In a robot arm's two strongest joints, the thin cup of a strain wave gear must be clamped to the output flange so that friction carries 229 N m; 120 clamps a year, in a sealed and greased room. From the inner face of the cup's boss, the boss, 40 mm across, goes 3 mm outward with a 20.03 mm bore and the flange another 5.5 mm with a bore of 19.97 mm, and eight M6 screws of class 12.9 on a 30 mm circle come in through both, reaching 10.5 to 11 mm past the face. Inward, the cup is 61.6 mm wide, the motor shaft's 20 × 27 × 4 bearing lies from 18 to 22 mm on a spring 0.7 mm high and must be free to slide, the turning wave generator starts at 22 mm, and a 15 mm cable tube, glued into the clamp, runs through the centre.

On a 15 mm radius, 229 N m is 15.3 kN of friction. At a coefficient of 0.15 each of the eight screws must pull with about 12.7 kN. A thin ring would not hold such threads, so the clamp is a thick body of 7075, 40 mm across, tapped 13 mm deep. The screws engage by at least 10.5 mm, 1.75 times their diameter.

A 20 mm stem presses into the flange and centres the cup on the way, so the gear runs true before the screws are tightened. At the root of a plain stem, a tool with a 0.2 mm nose would leave a fillet that holds the boss about 0.12 mm off the clamping face. So the stem has a groove there, 1 mm wide and 0.3 mm deep, in which the fillet lies clear of the boss. The other 2 mm of the boss's length still sit on the full stem, and the wall between groove and bore is 2.15 mm thick.

The far end has room to spare, and I use it for the motor shaft's bearing. Its seat is 27.02 mm wide, loose enough to slide, and 4.2 mm deep: 0.7 for the spring and 3.5 of the bearing. The body ends at 21.5 mm, half a millimetre short of the wave generator. The 15.1 mm bore takes the cable tube and its glue. All of it is turned, and the threads are tapped in a jig.

The model, in CadQuery:

```python
"""Cup clamp. The joint's eight screws draw it against the flexspline's boss. Its stem centres the cup, and the rotor shaft's front bearing slides in its mouth.
The inner face of the boss lies at z = 6, and z runs inward."""

import cadquery as cq

BACK = 37
OUTPUT_PCD = 30
SCREW = 6
CUP_Z = 3
CUP_BOSS = 3
CUP_BORE = 20
FLOATING_SEAT = 27.02
WAVE_ROOM = 0.7
FRONT_BEARING_Z = -13
CABLE_TUBE_D = 15
PITCH = 1


def turned(*corners):
    """A round piece, from half its section through corners (diameter, z)."""
    return cq.Workplane("XZ").polyline([(d / 2, z) for d, z in corners]).close().revolve(360, (0, 0), (0, 1))


def tapped(size, depth):
    """Blind thread, with the tap drill's run-out and point."""
    core, drilled = size - PITCH, depth + 2 * PITCH
    return turned((0, 0), (size, 0), (size, depth), (core, depth), (core, drilled), (0, drilled + 0.182 * core))


face, bearing, bore = CUP_Z + CUP_BOSS, BACK + FRONT_BEARING_Z, CABLE_TUBE_D + 0.1
top, floor = bearing + 3.5, bearing - WAVE_ROOM

# The groove at the stem's root keeps the turning tool's fillet clear of the boss
clamp = turned((bore, -2), (CUP_BORE, -2), (CUP_BORE, face - 1), (CUP_BORE - 0.6, face - 1), (CUP_BORE - 0.6, face), (40, face),
               (40, top), (FLOATING_SEAT, top), (FLOATING_SEAT, floor), (bore, floor))
clamp = clamp.faces("<Z").edges().chamfer(0.4)
clamp = clamp.edges(cq.selectors.RadiusNthSelector(-1)).chamfer(0.5)
clamp = clamp.faces(">Z").edges(cq.selectors.RadiusNthSelector(0)).chamfer(0.3)

thread = tapped(SCREW, 13).val()
threads = (
    cq.Workplane("XY", origin=(0, 0, face))
    .polarArray(OUTPUT_PCD / 2, 22.5, 360, 8)
    .eachpoint(lambda loc: thread.moved(loc), True)
)

result = clamp.cut(threads)
```
